This part carries heat from a flat hot plate into 1.5 ml sample tubes.
- Outside size, fixed by the well it drops into: 76 x 95 x 51 mm high. It rests on the plate by its own weight.
- Tubes: 10.8 mm in diameter down to 20.5 mm below the rim, then conical to 3.6 mm at 38 mm, with the tip at 38.5 mm. The rim is 13 mm in diameter and rests on top. At least 16 tubes are needed.
- Tubes drop in and lift out freely, with the wall close to the metal along the cone.
- A thermometer stem, up to 7 mm in diameter, reads the temperature among the tubes at their depth.
- A lifter with an M8 x 0.75 thread raises the block when hot; it needs 10 mm of thread.
- Use: up to 120 °C, with washing and autoclaving at 121 °C.
- One per instrument, 1,500 a year.

Heat must cross a loose fit, so the holes follow the tube closely. The block is 6061-T6, sawn from bar, milled, drilled and anodised.

Twenty holes stand in four columns and five rows at 18.5 x 19.5 mm. This leaves 7.4 mm between tube holes for heat to rise, 5.5 mm between tube rims and about 3 mm at the thinnest outer wall.

Each hole is 11.1 mm in diameter to 22 mm deep. Eight smaller drills then step down by 0.8 mm in diameter every 2 mm, to 4.7 mm at 38 mm. The steps stay within about 0.5 mm of the cone, using stock drills. The last drill's point gives the tip room, so the tube hangs on its rim.

A 7.3 mm thermometer hole, 40 mm deep, sits between four tubes near the middle. Its mouth is threaded for the lifter, so one hole serves both. A 1 mm chamfer round the base guides the block into the well.

CAD program (FreeCAD, mm):

```python
"""Microtube block."""

import FreeCAD as App
import Part
from FreeCAD import Vector
from math import radians, tan

BLOCK_W = 76
BLOCK_L = 95
BLOCK_H = 51
MOUTH = 0.5
LEAD_IN = 1
THERMOMETER_D, THERMOMETER_DEPTH, POINT = 7.3, 40, 140  # for stems to 7
LIFTER_D = 8
LIFTER_DEPTH = 10
STEP_D, STEP_H = 0.8, 2  # a conical tube's taper is drilled in steps, 0.1 to 0.5 from its wall, for want of a form drill
MICRO = (11.1, 38, POINT, 4, 5, 18.5, 19.5, (0, 10), 8)  # 1.5 ml tubes


def bores(kind):
    columns, rows, dx, dy = kind[3:7]
    return [((i - (columns - 1) / 2) * dx, (j - (rows - 1) / 2) * dy) for i in range(columns) for j in range(rows)]


def drills(kind):
    """Diameter and depth of each drill that makes a bore, widest first."""
    bore, depth, *_, steps = kind
    return [(round(bore - k * STEP_D, 1), depth - (steps - k) * STEP_H) for k in range(steps + 1)]


def drilled(steps, point=POINT, mouth=MOUTH):
    """A hole from one drill after another, with its chamfer, downward from z = 0."""
    radii = [d / 2 for d, _ in steps]
    wall = [p for (d, depth), r in zip(steps, [*radii[1:], 0]) for p in ((d / 2, -depth), (r, -depth - (d / 2 - r) / tan(radians(point / 2))))]
    return turned((0, 0), (radii[0] + mouth, 0), (radii[0], -mouth), *wall)


def turned(*profile):
    """A round piece from its (radius, z) outline."""
    points = [Vector(r, 0, z) for r, z in profile]
    face = Part.Face(Part.makePolygon(points + points[:1]))
    return face.revolve(Vector(0, 0, 0), Vector(0, 0, 1), 360)


kind = MICRO

tube_hole, thermometer_hole = drilled(drills(kind), kind[2]), drilled([(THERMOMETER_D, THERMOMETER_DEPTH)])

part = Part.makeBox(BLOCK_W, BLOCK_L, BLOCK_H, Vector(-BLOCK_W / 2, -BLOCK_L / 2, 0))
part = part.makeChamfer(LEAD_IN, [e for e in part.Edges if e.CenterOfMass.z < 0.01])
part = part.makeChamfer(MOUTH, [e for e in part.Edges if e.CenterOfMass.z > BLOCK_H - 0.01])

holes = [tube_hole.translated(Vector(x, y, BLOCK_H)) for x, y in bores(kind)]
holes.append(thermometer_hole.translated(Vector(*kind[7], BLOCK_H)))
holes.append(Part.makeCylinder(LIFTER_D / 2, LIFTER_DEPTH, Vector(*kind[7], BLOCK_H - LIFTER_DEPTH)))  # M8 x 0.75

result = part.cut(holes)
Part.show(result)
```
